The robot's head turns 45 degrees each way on a hollow vertical spindle. Design the gear at the spindle's lower end.

Datum: the underside of the spindle's lower bearing, which is flush with the plate round it. The bearing's inner ring is 23.8 mm outside, and its outer ring sits in a 32 mm seat. Below it the spindle is 19.96 mm in diameter and ends 24 mm down. Its last 11 mm have a flat, 9.2 mm from the axis, facing the rear.

The driving gear stands 45 mm ahead: plastic, module 1.5, 30 teeth, 20 degrees, with its teeth from 4 to 12 mm down. It can stall with 2.9 N m. The head must not feel loose, and the gear must come off downward. A cable leaves through the spindle. Dust should not fall in or out of the bearing.

The gear must match 30 teeth of module 1.5 at 45 mm, so it has the same teeth, 8 mm wide. A stall puts 2.9 / 0.0225 = 129 N on them. That is about 30 MPa at the root, which aluminium carries easily, and metal against plastic runs without oil. Each tooth is thinned by 0.12 mm for backlash, enough to turn freely with little play at the head.

There is no height for a hub above the teeth, so a 34 x 12 mm hub hangs below them. An M4 set screw in it bears on the spindle's flat. The 20 mm bore slides on from below.

Above the teeth, a 23 mm boss touches only the bearing's inner ring and so keeps the spindle from lifting. Round it, a 32 mm disc ends 1 mm below the bearing and covers its seat.

The blank is turned and bored, then hobbed on that bore so that the teeth run true.

The part in build123d (millimetres):

```python
"""Head gear. z = 0 is the hub's underside, 24 mm below the bearing's; z points up and y to the rear."""

import math
from build123d import *

BRIDGE_TOP = 1274
BRIDGE_T = 3
NECK_BEARING = (20, 32, 7, 23.8)  # 6804
COLUMN_Z = BRIDGE_TOP - BRIDGE_T
SPINDLE_Z = 1247
SPINDLE_D = 23
GEAR_MODULE, GEAR_TEETH, GEAR_W, GEAR_BACKLASH, GEAR_HUB = 1.5, 30, 8, 0.12, (34, 12)
GEAR_SHIELD = (32, 3)


def polar(radius, degrees):
    return radius * math.cos(math.radians(degrees)), radius * math.sin(math.radians(degrees))


def facing(origin, z_dir, x_dir=None):
    return Location(Plane(origin=origin, x_dir=x_dir, z_dir=z_dir))


def rearward(x, y, z):
    return facing((x, y, z), (0, 1, 0), (1, 0, 0))


def gear_outline():
    """Involute teeth of 20 degrees, one centred on +x."""
    pitch = GEAR_MODULE * GEAR_TEETH / 2
    base, tip, root = pitch * math.cos(math.radians(20)), pitch + GEAR_MODULE, pitch - 1.25 * GEAR_MODULE
    involute = lambda r: math.degrees(math.tan(math.acos(base / r)) - math.acos(base / r))
    half = lambda r: 90 / GEAR_TEETH - math.degrees(GEAR_BACKLASH / 2 / pitch) + involute(pitch) - involute(r)
    edges, step = [], 360 / GEAR_TEETH
    for a in (k * step for k in range(GEAR_TEETH)):
        for s in (-1, 1):
            edges.append(Edge.make_line(polar(root, a + s * half(base)), polar(base, a + s * half(base))))
            edges.append(Edge.make_three_point_arc(*(polar(r, a + s * half(r)) for r in (base, pitch, tip))))
        edges.append(Edge.make_three_point_arc(*(polar(tip, a + s * half(tip)) for s in (-1, 0, 1))))
        edges.append(Edge.make_three_point_arc(polar(root, a + half(base)), polar(root, a + step / 2), polar(root, a + step - half(base))))
    return Face(Wire(edges))


UP = (Align.CENTER, Align.CENTER, Align.MIN)
GEAR_BORE = NECK_BEARING[0]

with BuildPart() as part:
    Cylinder(GEAR_HUB[0] / 2, GEAR_HUB[1], align=UP)
    extrude(Pos(0, 0, GEAR_HUB[1]) * gear_outline(), amount=GEAR_W, dir=(0, 0, 1))
    Cylinder(GEAR_SHIELD[0] / 2, GEAR_HUB[1] + GEAR_W + GEAR_SHIELD[1], align=UP)  # closes the lower bearing's seat
    Cylinder(SPINDLE_D / 2, COLUMN_Z - SPINDLE_Z, align=UP)  # bears on the lower bearing's inner ring
    Hole(GEAR_BORE / 2)
    with Locations(rearward(0, GEAR_HUB[0], GEAR_HUB[1] / 2)):
        Hole(4 / 2, depth=GEAR_HUB[0])

result = part.part
```
